A satellite antenna of 90 g, 66 mm across, needs a fixed seat in the middle of a pyramid of four tubular legs on an outdoor test drone. It has an M16 stud, 12 mm long, with a nut 5 mm thick. Measured from the centre of the deck's upper face, the axes of the 38.1 mm legs pass at x = ±212.5 and y = ±173.9 mm. For every 100 mm of height they close in by 26.3 mm in x and 21.2 mm in y. The deck is welded to the legs, and the lid of an electronics box lies 70 mm below. Two decks are built a year.

The load is trivial, so the deck is a folded sheet that reaches the legs without brackets. It is 2.5 mm 5052-H32, which folds without cracking and welds well. Sheet and nut together take 7.5 mm of the 12 mm stud.

The flat part measures 383 × 342 mm, with one 16.5 mm hole at its centre. Along each 383 mm edge a 22 mm lip is folded down by 78° instead of 90°, so that it leans as the legs do and its middle plane runs through their axes. The lip's ends are cut at 14.4°, and it grows wider downwards as the legs spread. Each end therefore touches its tube along the whole weld. The lips also stiffen the two long edges.

The part in OpenSCAD (millimetres):

```openscad
// Antenna deck, lips down.
//
// The origin is the centre of the flat part's underside, so the upper face is at z = 2.5.
// FLOOR_Z, APEX_Z and ROOF_Z are heights above the ground.

$fn = 96;

TUBE = 38.1;
POST_Y = 325;
FLOOR_Z = 250;
APEX_Z = 1640;
LEG_FOOT_X = 400;
LEG_TOP = [34, 30];
TRAY_T = 2.5;
ROOF_Z = 962;
ROOF_LIP = 22;
ANTENNA_STUD = 16;
eps = 0.01;

LEG_FOOT = [LEG_FOOT_X, POST_Y, FLOOR_Z];
LEG = [LEG_TOP.x, LEG_TOP.y, APEX_Z] - LEG_FOOT;

function leg_at(z) = LEG_FOOT + LEG * (z - FLOOR_Z) / LEG.z;

// One face of a bend as (y, z), with a short straight run at both ends.
function bend_arc(r, t, angle, steps = $fn / 4) = [
    [-eps, r - t],
    for (i = [0 : steps])
        let (a = angle * i / steps)
        [r * sin(a), r * cos(a) - t],
    [r * sin(angle) + eps * cos(angle), r * cos(angle) - t - eps * sin(angle)]
];

function reversed(points) = [for (i = [len(points) - 1 : -1 : 0]) points[i]];

// A flange that leaves the sheet toward +y and folds down; its outline rises from y = 0, where the bend ends.
module flange(distance, width, angle, t, outline) {
    translate([0, distance, 0]) {
        rotate([90, 0, 90])
            linear_extrude(width, center = true)
                polygon(concat(bend_arc(2 * t, t, angle), reversed(bend_arc(t, t, angle))));

        translate([0, 0, -t])
            rotate([-angle, 0, 0])
                translate([0, 0, t])
                    linear_extrude(t)
                        polygon(outline);
    }
}

// A shelf whose two lips lie between the pyramid's legs and are welded to them.
module pyramid_shelf(top, lip, hole_d) {
    t = TRAY_T;
    lean = atan2(-LEG.y, LEG.z);
    spread = asin(-LEG.x / norm(LEG));
    lip_z = top - 2 * t + 1.5 * t * sin(lean);
    half_y = leg_at(lip_z).y - 1.5 * t * cos(lean);
    touch = leg_at(lip_z).x - TUBE / 2 / cos(spread);
    half_x = touch - t;
    edge = [
        [half_x, 0],
        for (down = [t, lip]) [touch + down * tan(spread), down]
    ];
    outline = concat(edge, [for (p = reversed(edge)) [-p.x, p.y]]);

    linear_extrude(t)
        difference() {
            square([2 * half_x, 2 * half_y], center = true);
            circle(d = hole_d);
        }

    for (side = [0, 180])
        rotate([0, 0, side])
            flange(half_y, 2 * half_x, 90 - lean, t, outline);
}

pyramid_shelf(ROOF_Z, ROOF_LIP, ANTENNA_STUD + 0.5);
```
